- Keeps two equipment frames 450 mm apart, face to face, inside a dry tube. Trays 449.6 mm long hang between the same frames, so the gap must not close.
- An M10 tie rod runs through it and through 11 mm holes in both frames. Four such rods hold a pair of frames.
- Each rod is tightened to about 3 kN, which this part carries in compression.
- Nearest neighbour: the tube's bore, 14.9 mm from the rod's axis.
- 24 a year.

This is a strut in pure compression, so a plain tube with square ends is enough. The bore is 11 mm, the same as the frames' holes, and passes the M10 rod freely.

The outside is 16 mm, which leaves about 7 mm to the tube round the frames. The section is 106 mm², so 3 kN gives 28 MPa.

Buckling matters more over 450 mm. As a free strut in aluminium it would hold π² × 69,000 × 2,498/450² = 8.4 kN, nearly three times the load. A 14 mm tube would hold only 3.9.

Aluminium 6061-T6 tube is sawn to length and used as it is. The ends stay square and unchamfered, to keep their full bearing face on the frames. All four spacers of a bay should be cut at one stop setting, so the frames stand parallel.

CAD program (OpenSCAD, mm):

```openscad
// Spacer.

$fn = 96;

BAY = 450;
SPACER_D = 16;
SPACER_BORE = 11;
eps = 0.01;

difference() {
    cylinder(d = SPACER_D, h = BAY);
    translate([0, 0, -eps])
        cylinder(d = SPACER_BORE, h = BAY + 2 * eps);
}
```
